We need 500,000 insulators a year to carry a connector's three contacts and its latch. x runs back from its face, z up.

- Contacts: channels 4.2 wide and 3.5 deep (3.7 behind the lances), loaded from behind, for 2.4 mm pins at y = ±4.05 and at z = -3.9. They open outward. The first (-y) has its leaves' tips at x = 2, its channel's front at 7.7, its spread lances' ends at 25.7 and its solder end at 37; the others sit 1.5 further back. Each may be pushed back with 50 N.
- Latch: pivot Ø1.9 × 6.6 at x = 1.95, z = 5.6; body 3.6 wide. Its flat heel must stop at z = 2.9.
- Spring: Ø2.6, standing at x = 16.5 from z = -1.1.
- Threaded plate: 5.2 wide, top at z = 7 with a collar down to 5.2, legs 1 thick at x = 25.6 and 32.6, down to z = 2.9. Its front leg holds you in.
- Sleeve (the program's barrel): bore Ø14.9, ending at x = 32, with three 2.2 mm tabs at x = 30.7 on the diagonals except +y, up. Its front wall, x = 0.5 to 0.9, has a Ø13 opening with a flat at z = 4.7. A 1.9 mm slot at z = -2 in its -y side, from x = 4.6 to the rear, takes a rib of yours; the strip below the slot, as far back as x = 25, springs inward.
- Shell: a Ø14 step at x = 33.

Users solder close by.

This part has to insulate, stay stiff beside a soldering iron and hold many small steps, so it is injection moulded in PBT-GF30 V0.

The contact bores open to the rear. Each has a step that stops the channel's front, and side windows whose rear ends catch the lances. The pin holes are 2.6 mm across with a small lead-in.

The latch's channel is 4.1 mm wide and open at the top, and its floor at z = 2.9 ends the stroke. A shelf at z = 4.6 carries the pivot. The plate's pocket is also open upward, with a slot for each leg, so the front leg blocks a forward pull.

A Ø15.5 flange at the rear rests on the shell's step and takes the push on the contacts. Three notches, 2.6 mm wide, receive the sleeve's tabs.

Two hollows, 2.2 mm wide, keep the walls even between the contacts. A post runs on to x = 38.5 between the solder ends.

CAD program (CadQuery, mm):

```python
"""Insert."""

from math import cos, radians, sin, sqrt, tan
import cadquery as cq

PLAY, DRAFT = 0.1, 0.7
BARREL_R = 7.85
EARTH_LEAD = 1.5  # contact 1 stands ahead, so that it makes first and breaks last
SOCKETS = [(0, -4.05, 0, 90), (EARTH_LEAD, 4.05, 0, -90), (EARTH_LEAD, 0, -3.9, 180)]  # contacts 1, 2, 3: x, y, z, and the turn that opens the cup outward
BARREL_T = 0.4
BARREL_X = 0.5
BARREL_BORE = BARREL_R - BARREL_T
BARREL_END = 32
WINDOW_R = 0.2
SLOT_X, SLOT_Z, SLOT_W = 4.6, -2, 1.9
SIDE_RIB_TOP = SLOT_Z + SLOT_W / 2 - PLAY
SLIT_END = 25
TAB_ANGLES, TAB_W, TAB_L, TAB_R = (45, 135, 225), 2.2, 1.7, 0.4  # three tabs are bent into the insert's notches
TAB_X = BARREL_END - TAB_L
STROKE = 10.5
PIVOT_Z = 5.6
PIVOT_R = 0.95
PIVOT_X = BARREL_X + BARREL_T + PLAY + PIVOT_R  # the pivot is shut in between the barrel's end wall and a step of the insert
FOOT_X, FOOT_Z = 12.4, 4.8  # the foot lands flat on the channel's floor
SPRING_D = 2.6
SPRING_L = 8.5
SPRING_X = 16.5
SPRING_Z = -1.1
FACE_R, FACE_FLAT, RIM_W, RIM_H, MOUTH_R, LEAD_IN = 6.4, 4.6, 0.75, 0.2, 1.3, 0.15
INSERT_R, NOSE_END, FACE_WALL, POST_R, POST_Z, POST_END = 7.35, 1.2, 1.8, 2.4, -0.8, 38.5
FLANGE_X, FLANGE_R, INSERT_END = BARREL_END + PLAY, 7.75, 33
BORE_PLAY, BORE_DRAFT = 0.05, 0.55
CHANNEL_X, CHANNEL_W = PIVOT_X + PIVOT_R + PLAY, 4.1
CHANNEL_FLOOR = PIVOT_Z - (FOOT_X - PIVOT_X) * sin(radians(STROKE)) - (PIVOT_Z - FOOT_Z) * cos(radians(STROKE))
HOLLOWS, HOLLOW_W, HOLLOW_FLOOR = [(3, 13), (20, 31)], 2.2, -0.8  # they keep the walls even
RELIEF_ANGLE, RELIEF_R, TAB_FLOOR = 125, 6.9, 6.1  # room for the barrel's spring strip and tabs
CONTACT_T = 0.5
CONTACT_BEND = 1
CONTACT_IN = 1.6
CONTACT_FLOOR = -1.25
CONTACT_OUT = CONTACT_IN + CONTACT_T
WALL_TOP = 1.75
LEAF_ROOT = 7.7
LEAF_LOW = -0.6
LANCE_X = 15.7
LANCE_END = 25.7
LANCE_LOW = 0.25
CATCH_W = 6.2  # the window of contact 3
SCREW_X = 29.1
PLATE_T = 1
PLATE_L = 8
PLATE_W = 5.2
COLLAR_H = 0.8
PLATE_TOP, PLATE_FOOT = sqrt(BARREL_BORE**2 - (PLATE_W / 2) ** 2), CHANNEL_FLOOR
SHELL_R = 9.3
SOCKET_PLACES = [cq.Location((x, y, z), (1, 0, 0), turn) for x, y, z, turn in SOCKETS]


def flared(sketch, place, depth, draft):
    """A sketch, extruded from its place along z, that widens by the draft."""
    start = list(sketch)[0].outerWire()
    end = start.offset2D(depth * tan(radians(draft)), "intersection")[0].moved(cq.Location((0, 0, depth)))
    return cq.Workplane(obj=cq.Solid.makeLoft([start, end], True).moved(place))


def across_x(x):
    """The place of a sketch that stands across the insert."""
    return cq.Workplane("YZ", origin=(x, 0, 0)).plane.location


def side_slot(inset):
    """The barrel's slot, or with an inset the insert's rib in it."""
    return (
        cq.Workplane("XZ", origin=(0, -FACE_R, 0))
        .moveTo(SLOT_X + inset + BARREL_END / 2, SLOT_Z)
        .slot2D(BARREL_END, SLOT_W - 2 * inset)
        .extrude(2)
    )


def channel_section(half_width, floor, top, radius):
    """The outline of a U across x, with round lower corners."""
    corners = [(-half_width, floor), (half_width, floor), (half_width, top), (-half_width, top), (-half_width, floor)]
    return cq.Sketch().polygon(corners).vertices("<Y").fillet(radius).reset()


def contact_bores():
    """Room for the pin and the leaves, then for the channel, whose front end meets the step between the two."""
    half_width, top = CONTACT_OUT + BORE_PLAY, WALL_TOP + BORE_PLAY
    front = channel_section(half_width, LEAF_LOW - PLAY, top, 2 * PLAY).circle(MOUTH_R + BORE_PLAY).clean()
    back = channel_section(half_width, CONTACT_FLOOR - CONTACT_T - BORE_PLAY, top, CONTACT_BEND + CONTACT_T)
    bore = flared(front, across_x(FACE_WALL), POST_END - FACE_WALL, BORE_DRAFT).union(
        flared(back, across_x(LEAF_ROOT), POST_END - LEAF_ROOT, BORE_DRAFT)
    )
    return [cq.Workplane(obj=bore.val().moved(place)) for place in SOCKET_PLACES]


def tab_notches():
    length = SHELL_R - TAB_FLOOR
    place = across_x(TAB_X + TAB_R - PLAY) * cq.Location((TAB_FLOOR + length / 2, 0, 0))
    notch = flared(cq.Sketch().rect(length, TAB_W + 4 * PLAY), place, INSERT_END - TAB_X, DRAFT)
    return [notch.rotate((0, 0, 0), (1, 0, 0), 90 + angle) for angle in TAB_ANGLES]


plate_front, plate_back, plate_room = SCREW_X - PLATE_L / 2, SCREW_X + PLATE_L / 2, PLATE_W + 2 * PLAY
pockets = [(CHANNEL_X - WINDOW_R - PLAY, plate_front + PLATE_T / 2, CHANNEL_W, CHANNEL_FLOOR),  # the latch's channel, whose floor ends the stroke
           (plate_front - PLAY, plate_front + PLATE_T + PLAY, plate_room, PLATE_FOOT - PLAY),  # the plate's front leg holds the insert in the shell
           (plate_front + PLATE_T / 2, plate_back, plate_room, PLATE_TOP - PLATE_T - COLLAR_H - 2 * PLAY),
           (plate_back - PLATE_T - PLAY, plate_back + PLATE_T, plate_room, PLATE_FOOT - PLAY),
           *[(start, end, HOLLOW_W, HOLLOW_FLOOR) for start, end in HOLLOWS]]
catch_l = LANCE_END - LANCE_X + PLAY
rib = cq.Workplane("YZ").circle(FLANGE_R).extrude(INSERT_END).intersect(side_slot(PLAY))

# face with its rim, body and flange
insert = (
    cq.Workplane("XY")
    .polyline([(RIM_H, 0), (RIM_H, FACE_R - RIM_W), (0, FACE_R - RIM_W + PLAY), (0, FACE_R - PLAY), (RIM_H, FACE_R), (NOSE_END, FACE_R),
               (FACE_WALL + PLAY, INSERT_R), (FLANGE_X, INSERT_R), (FLANGE_X, FLANGE_R), (INSERT_END, FLANGE_R), (INSERT_END, 0)])
    .close()
    .revolve(360, (0, 0, 0), (1, 0, 0))
)

# the post between the solder cups
post = cq.Workplane("YZ", origin=(INSERT_END, 0, POST_Z)).circle(POST_R).extrude(POST_END - INSERT_END, taper=DRAFT)
insert = insert.union(post)

# a narrow flat lets the mould reach the side rib
rib_flat = (
    cq.Workplane("XZ", origin=(0, -sqrt(INSERT_R**2 - SIDE_RIB_TOP**2), SIDE_RIB_TOP))
    .rect(FLANGE_X, INSERT_R, centered=False)
    .extrude(1)
)
insert = insert.cut(rib_flat)

# a flat under the spring strip
relief = (
    cq.Workplane("XY", origin=(SLOT_X + SLOT_W, 0, RELIEF_R))
    .box(SLIT_END - SLOT_X - SLOT_W, INSERT_R, 1, centered=(False, True, False))
    .rotate((0, 0, 0), (1, 0, 0), RELIEF_ANGLE)
)
insert = insert.cut(relief).union(rib)

# the step on which the latch's pivot lies
step = cq.Sketch().rect(2 * CHANNEL_X, 2 * SHELL_R)
insert = insert.cut(flared(step, cq.Location((0, 0, FACE_FLAT)), SHELL_R, DRAFT))

for start, end, width, floor in pockets:
    pocket = cq.Sketch().rect(end - start, width).vertices().fillet(WINDOW_R)
    insert = insert.cut(flared(pocket, cq.Location(((start + end) / 2, 0, floor)), SHELL_R, DRAFT))

# the spring's seat
insert = insert.cut(
    cq.Workplane(obj=cq.Solid.makeCone(SPRING_D / 2 + PLAY, SPRING_D / 2 + 2 * PLAY, SPRING_L, cq.Vector(SPRING_X, 0, SPRING_Z)))
)

# windows for the lances of contacts 1 and 2
window = cq.Sketch().rect(catch_l, WALL_TOP - LANCE_LOW + 4 * PLAY)
for place in SOCKET_PLACES[:2]:
    x, y, _ = (place * cq.Location((LANCE_X + catch_l / 2, 0, (LANCE_LOW + WALL_TOP) / 2 - PLAY))).toTuple()[0]
    insert = insert.cut(flared(window, cq.Location((x, y, 0)), SHELL_R, DRAFT).mirror("XY", union=True))

# and of contact 3
catch = cq.Sketch().rect(catch_l, CATCH_W)
catch_place = SOCKET_PLACES[2] * cq.Location((LANCE_X + catch_l / 2, 0, LANCE_LOW - 3 * PLAY))
insert = insert.cut(flared(catch, catch_place, SHELL_R, DRAFT))

for room in [*contact_bores(), *tab_notches()]:
    insert = insert.cut(room)

insert = (
    insert.copyWorkplane(cq.Workplane("ZY", origin=(RIM_H, 0, 0)))
    .pushPoints([(z, y) for _, y, z, _ in SOCKETS])
    .cskHole(2 * MOUTH_R, 2 * (MOUTH_R + LEAD_IN), 60, depth=FACE_WALL + EARTH_LEAD)
)

result = insert
```
